A battery and control case of about 2 kg hangs on the front of a handrail, and this part carries it. Datum is the handrail's cross pipe, 28 mm in diameter, and its middle. The pipe takes two M6 bolts, 60 mm either side. The right-hand post, also 28 mm pipe with its front in the same plane, has an M6 hole 170 mm right and 100 mm down. The case is held by four 4.2 mm screws from behind, 55 mm either side, at 62 and 118 mm down. A small cable cover needs two more, 117 mm left, at 62 and 85 mm down. Two screws in the case's back wall, 20 mm either side and 95 mm down, hold the battery dock inside it and must be reachable with a key from behind. Someone may lean on the case with 100 N, 140 mm in front. Two a year, wet.

All fixings lie in one plane, so the bracket is a flat plate, 2.28 mm thick, laser cut with every hole.

Leaning on the case turns it about the cross pipe and pushes the bottom of the plate back, with about 16 N m. Held only at the pipe, the 170 mm neck would carry all of that, some 110 MPa, and the case would feel springy. So a wing 50 mm high reaches across to the right-hand post, bears on it and is bolted there.

The main field is 252 mm wide, which takes in the cable cover's screws. Above it the plate narrows to the neck and ends 12 mm above the pipe's axis. Two 9 mm holes let a key through to the dock's screws.

Mild steel is stiff at this thickness. It is powder coated against the wet, with 3 mm corners.

The model, in FreeCAD:

```python
"""Case bracket, seen from the front: y points up, the cross pipe's axis is at y = 1390, and the plate's back lies on z = 0."""

import FreeCAD as App
import Part
from FreeCAD import Vector

T_BRACKET = 2.28
CLEAR = {4: 4.5, 5: 5.5, 6: 6.6, 8: 9, 12: 13}  # clearance holes
POST_X = 170
PIPE_D = 28
HANDRAIL_Z = 1390
SHELL = 3
CASE_Z = 1250
CASE_BOSSES = [(x, z) for x in (-55, 55) for z in (1272, 1328)]
BRACKET_W, BRACKET_NECK, BRACKET_Z, BRACKET_BOLTS = 252, 170, (1258, 1374, 1402), (-60, 60)
WING_Z, WING_H = 1290, 50  # the bracket reaches the far post behind the case
DOCK_X = 0
DOCK_H = 84
DOCK_SCREWS = (-20, 20)
BOOT_X = -117
BOOT_SCREWS = (1305, 1328)
BAR_END = POST_X + PIPE_D / 2


def holes(points, d):
    return [Part.makeCylinder(d / 2, T_BRACKET + 2, Vector(x, y, -1)) for x, y in points]


low, shoulder, top = BRACKET_Z
plate = Part.makeBox(BRACKET_W, shoulder - low, T_BRACKET, Vector(-BRACKET_W / 2, low, 0))
neck = Part.makeBox(BRACKET_NECK, top - low, T_BRACKET, Vector(-BRACKET_NECK / 2, low, 0))
wing = Part.makeBox(BAR_END, WING_H, T_BRACKET, Vector(0, WING_Z - WING_H / 2, 0))
plate = plate.multiFuse([neck, wing]).removeSplitter()
plate = plate.makeFillet(3, [e for e in plate.Edges if e.BoundBox.ZLength > T_BRACKET / 2])

cuts = holes([(x, HANDRAIL_Z) for x in BRACKET_BOLTS] + [(POST_X, WING_Z)], CLEAR[6])
cuts += holes([(DOCK_X + x, CASE_Z + SHELL + DOCK_H / 2) for x in DOCK_SCREWS], 9)  # for a key to the dock's screws
cuts += holes(CASE_BOSSES + [(BOOT_X, z) for z in BOOT_SCREWS], CLEAR[4])

result = plate.cut(cuts)
Part.show(result)
```
